- Closes a robotic mower's electronics tub against rain; carries keypad and main switch. A lithium battery lies below.
- Datum: x from rear axle (nose negative), y from centre line, z from ground; mm.
- Tub rim: z 152. Outer wall line, mirrored: (−327, 40), (−285, 86), (−190, 116), (−75, 141), (96, 141); corner radii 25, 60, 100, 100, 50. Wall 4 thick.
- Outside that line: groove 5 wide, 2.8 deep, with 4 mm sponge cord; twelve screw bosses at (−330, ±50), (−267, ±102), (−176, ±129), (±52, ±150), (106, ±48).
- Leads below rise to z 195 between x −120 and −70, and to z 191 from there to x 50. The cutter's motor cup, 86 across at x −110, slides up to z 166; its two guide screws, at y ±52, stand up to z 171.
- The cover above starts at z 212.7 between x −166 and 66, but comes down to z 170 over the tub's nose and z 175 over its tail.
- Keypad board 128 × 84, 1.6 thick, centred at x −4, top at z 198.8; holes (−61, ±35), (18, ±35), (54, ±37).
- Keys: x 46, y ±9, ±27. Lamps: x 30, y 0, ±20. A bonded film covers both.
- Switch: hole 23 at (41, −62), panel 2.4 thick.
- M12 fittings: x −205, y −62, −20, 40.
- 4,000 a year.

The lid must press a soft cord evenly, clear tall leads in one area and hold a board close under the keys. It sits over a lithium battery, so I take flame-retardant PA6-GF30, injection moulded.

A 3 mm flange covers the groove and squeezes the cord from 4 to 2.8 mm, or 30%. A spigot reaches 4 mm into the tub and centres the lid.

Raising the whole lid would drive it into the cover at nose and tail, so a low deck at z 163 covers most of the tub. Only a turret over cutter, leads and keypad rises to z 212, 0.7 mm under the cover. Its 4 mm roof leaves the leads 13 mm ahead of the keypad board; under the board they have 6 mm. The three M12 fittings stand on the deck ahead of it, in 12.2 mm holes.

Six bosses hang from the turret's roof to the board. Keys and lamps get plain holes of 14 and 4 mm, which the film closes. Around the switch the roof is thinned from below to 2.4 mm for its snap wings. Every hole runs vertically, so the mould needs no slides.

The part in CadQuery (millimetres):

```python
"""Lid."""

import math
import cadquery as cq

WALL = 3
DRAFT, CORE_DRAFT = 1, 0.6  # on walls, and on ribs, bosses and cored holes
SIDES = (-1, 1)
BIG = (4.2, 13, 3.3, 4.6, 8.4)
SMALL = (2.9, 9.5, 2.3, 3.2, 6)
TUB = [(-327, 40), (-285, 86), (-190, 116), (-75, 141), (96, 141)]
TUB_RADII = [25, 60, 100, 100, 50]
RIM_Z = 152
TUB_WALL = 4
RIM_W = 7.5
LID_SCREW_OUT = 9.5
LID_SCREWS = [(-330, 50), (-268, 104), (-176, 131), (-52, 152), (52, 152), (107, 48)]
DECK_Z, TURRET, TURRET_Z = 163, [(-166, 70), (-120, 94), (66, 94)], 212
CHARGE_INLET, RAIN_INLET, VENT = (-205, -62), (-205, -20), (-205, 40)
SWITCH_AT = (41, -62)
SWITCH_HOLE = 23
SWITCH_PANEL = 2.4
KEYS_X = -4
KEYS_Z = 198.8
KEYS_HOLES = [(-57, -35), (-57, 35), (22, -35), (22, 35), (58, -37), (58, 37)]
KEYS = [(50, y) for y in (-27, -9, 9, 27)]  # on the keypad board
LAMPS = [(34, y) for y in (-20, 0, 20)]
KEY_WINDOW, LAMP_WINDOW = 14, 4  # in the lid, under the film


def lean(height, degrees=DRAFT):
    return height * math.tan(math.radians(degrees))


def pairs(places):
    return [(x, s * y, *rest) for x, y, *rest in places for s in SIDES]


def turned(*profile, at=(0, 0)):
    """A body of revolution about an upright axis, from (r, z) corners."""
    outline = cq.Workplane("XZ").polyline(profile).close()
    return outline.revolve(360, (0, 0, 0), (0, 1, 0)).translate((*at, 0))


def peg(d, tip, root, at=(0, 0), degrees=DRAFT):
    """A drafted round body, d across at its tip."""
    return turned((0, tip), (d / 2, tip), (d / 2 + lean(abs(root - tip), degrees), root), (0, root), at=at)


def bore(d, z0, z1, at=(0, 0)):
    return peg(d, z0, z1, at, 0)


def pilot(screw, mouth, end, at=(0, 0)):
    """The cored hole in which a screw forms its thread."""
    return peg(screw[2] + 0.1 - 2 * lean(abs(end - mouth), CORE_DRAFT), end, mouth, at, CORE_DRAFT)


def rounded(corners, radii, by, z):
    """A closed outline from the corners of its +y half, moved outward, at a height."""
    radii = list(radii) if isinstance(radii, list) else [radii] * len(corners)
    ring = [cq.Vector(x, y, z) for x, y in [*corners, *((x, -y) for x, y in reversed(corners))]]
    arcs = []
    for k, (p, radius) in enumerate(zip(ring, radii + radii[::-1])):
        u, v = (p - ring[k - 1]).normalized(), (ring[(k + 1) % len(ring)] - p).normalized()
        a, b = cq.Vector(-u.y, u.x, 0), cq.Vector(-v.y, v.x, 0)
        turn = math.copysign(1, v.cross(u).z)
        centre = p - (a + b) * (radius * turn / (1 + a.dot(b)))
        arcs.append([centre + n * (radius * turn + by) for n in (a, (a + b).normalized(), b)])
    edges = []
    for k, arc in enumerate(arcs):
        edges += [cq.Edge.makeLine(arcs[k - 1][2], arc[0]), cq.Edge.makeThreePointArc(*arc)]
    return cq.Wire.assembleEdges(edges)


def stack(corners, radii, *levels):
    """A body on such an outline, through levels of (outset, z)."""
    return cq.Solid.makeLoft([rounded(corners, radii, by, z) for by, z in levels], True)


def nearest(outline, at):
    """The point of a smooth outline at z = 0 that is nearest to a place."""
    p = cq.Vector(*at, 0)
    edge = min(outline.Edges(), key=lambda e: e.distance(cq.Vertex.makeVertex(*at, 0)))
    if edge.geomType() == "CIRCLE":
        centre = edge.arcCenter()
        foot = centre + (p - centre).normalized() * edge.radius()
    else:
        start = edge.startPoint()
        along = (edge.endPoint() - start).normalized()
        foot = start + along * (p - start).dot(along)
    return foot.x, foot.y


def lid_screws():
    edge = rounded(TUB, TUB_RADII, LID_SCREW_OUT, 0)
    return [nearest(edge, at) for at in pairs(LID_SCREWS)]


def moved(places, x):
    return [(x + u, v) for u, v in places]


def lid_body(level, foot):
    """The raised deck and the turret over cutter, plugs and keypad."""
    by, top, corner = level - TUB_WALL - 0.6, DECK_Z + level, 3 + 0.6 * level
    deck = stack(TUB, TUB_RADII, (by, foot), (by - lean(top - corner - foot, 2), top - corner), (by - corner - 0.5, top))
    turret = stack(TURRET, 22, (level + 2.6, top - 1), (level, TURRET_Z + level - corner), (level - corner, TURRET_Z + level))
    return cq.Workplane(obj=deck).union(turret)


rim = cq.Workplane("XY").newObject([rounded(TUB, TUB_RADII, RIM_W, RIM_Z)]).toPending().extrude(WALL)
ears = cq.Workplane("XY", origin=(0, 0, RIM_Z)).pushPoints(lid_screws()).circle(5.5).extrude(WALL)

lid = (
    rim.union(ears)
    .union(lid_body(0, RIM_Z + 1))
    .union(stack(TUB, TUB_RADII, (-TUB_WALL - 0.8, RIM_Z - 4), (-TUB_WALL - 0.5, RIM_Z + 1)))  # the spigot that enters the tub
    .cut(lid_body(-TUB_WALL, RIM_Z - 5))
)
for at in moved(KEYS_HOLES, KEYS_X):
    lid = lid.union(peg(SMALL[4], KEYS_Z, TURRET_Z - 2, at))
for at in moved(KEYS_HOLES, KEYS_X):
    lid = lid.cut(pilot(SMALL, KEYS_Z, KEYS_Z + 8.6, at))
for d, places, z in ((BIG[3], lid_screws(), RIM_Z), (KEY_WINDOW, moved(KEYS, KEYS_X), TURRET_Z), (LAMP_WINDOW, moved(LAMPS, KEYS_X), TURRET_Z),
                     (12.2, [CHARGE_INLET, RAIN_INLET, VENT], DECK_Z), (SWITCH_HOLE, [SWITCH_AT], TURRET_Z)):
    for at in places:
        lid = lid.cut(bore(d, z - 5, z + 4, at))
lid = lid.cut(peg(SWITCH_HOLE + 5, TURRET_Z - SWITCH_PANEL, TURRET_Z - 5, SWITCH_AT, 30))  # thin enough for the switch's wings

result = lid
```
